- Hollow output shaft of a direct-drive joint in a drone's camera mount.
- Datum: the housing's front face; depths run rearward.
- Front bearing: 20 mm bore, 0 to 7 mm deep, inner ring 23.8 mm across.
- Motor rotor: 18 mm bore, 10 to 22 mm, bonded.
- Rear bearing: 15 mm bore, 25 to 32 mm. A 3 mm nut, M14 × 0.75, preloads both bearings from behind.
- A circuit board begins 39 mm deep.
- Driven piece: lies 6 mm ahead of the datum, centred in a 16 mm bore, with four M3 screws on a 27 mm circle, at 45°, 135° and so on.
- Leads, or an 8.6 mm tube that must not touch, pass through the middle.
- In one joint, 7 mm screw heads, 4 mm high on the front face at radius 21.5 and ±60°, must end travel at 40° each way.
- Hard landing: 42 N m of bending at the front bearing.
- 450 a year.

Two bearings and a motor rotor have to run true to each other. Both journals, the rotor seat and the thread are therefore turned in one chucking, from 7075-T6.

Diameters step down to the rear, 20, 18 and 15 mm, then M14, so each piece slides on from behind. The journals are 0.006 mm over size. A 23 mm shoulder bears on the front inner ring only.

The 10 mm bore leaves 0.7 mm round the tube. Bending is then 42,000 / 736 = 57 MPa at the front journal and about 60 MPa at the step to the rotor seat, far below the alloy's yield.

The flange is 34 mm across and 5 mm thick, starting 1 mm off the front face. It has a 16 mm pilot and four M3 threads. A lug 8 mm wide reaches out to radius 22 and meets the screw heads at 40°. The shaft ends at 36 mm, 3 mm before the board.

CAD program (CadQuery, mm):

```python
"""Joint shaft. Pilot, flange, front journal, rotor seat, rear journal and M14 x 0.75 for the ring nut."""

import math
import cadquery as cq


def polar(r, angle):
    return r * math.cos(math.radians(angle)), r * math.sin(math.radians(angle))


def bolt_circle(d, count=4, start=45):
    return [polar(d / 2, start + 360 * k / count) for k in range(count)]


JOURNAL_FIT = 0.006
RUN = 0.04
LEAD_IN = 0.4
TORQUE_H = 16
TORQUE_SEAT = 24
ROTOR_SEAT_D = 18
FRONT_BEARING, REAR_BEARING, REAR_BEARING_Z = (20, 32, 7, 23.8), (15, 28, 7, 19.2), -32  # 6804 and 6902
SHAFT_BORE = 10
FLANGE_D = 34
FLANGE_Z = 6
FLANGE_HOLES = bolt_circle(27)
PILOT_D = 16
RING_NUT_H, END_STOP_R = 3, 21.5


def half_section(*points):
    """The (radius, height) outline of a round piece."""
    return cq.Workplane("XZ").polyline(points).close()


front, rear = (FRONT_BEARING[0] + JOURNAL_FIT) / 2, (REAR_BEARING[0] + JOURNAL_FIT) / 2
rotor, pilot = (ROTOR_SEAT_D - RUN) / 2, (PILOT_D - RUN) / 2
shoulder, neck, end = TORQUE_H - 2 - TORQUE_SEAT, REAR_BEARING_Z + 1.5, REAR_BEARING_Z - RING_NUT_H - 1
step = REAR_BEARING_Z + REAR_BEARING[2] + 1

shaft = half_section(
    (0, end), (6.5, end), (7, end + 0.5), (7, REAR_BEARING_Z), (6.4, REAR_BEARING_Z), (6.4, neck), (rear, neck), (rear, step), (rotor, step),
    (rotor, shoulder), (front - LEAD_IN, shoulder), (front, shoulder + 1), (front, 0),
    (front + 1.5, 0), (front + 1.5, 1), (FLANGE_D / 2, 1), (FLANGE_D / 2, FLANGE_Z), (pilot, FLANGE_Z), (pilot, FLANGE_Z + 1.6),
    (pilot - LEAD_IN, FLANGE_Z + 2), (0, FLANGE_Z + 2),
).revolve(360, (0, 0), (0, 1))

# meets the stop screw
flange_plane = cq.Workplane("XY", origin=(0, 0, 1))
lug = (
    flange_plane.circle(FLANGE_D / 2).extrude(FLANGE_Z - 1)
    .union(flange_plane.box(FLANGE_D, 8, FLANGE_Z - 1, centered=(False, True, False)))
    .edges("|Z").edges("<X").fillet(3.2)
    .intersect(flange_plane.circle(END_STOP_R + 0.5).extrude(FLANGE_Z - 1))
)

shaft = (
    shaft.union(lug)
    .faces(">Z").workplane(origin=(0, 0, 0)).hole(SHAFT_BORE)
    .copyWorkplane(cq.Workplane("XY", origin=(0, 0, FLANGE_Z)))
    .pushPoints(FLANGE_HOLES).hole(3, FLANGE_Z - 1)
)

result = shaft
```
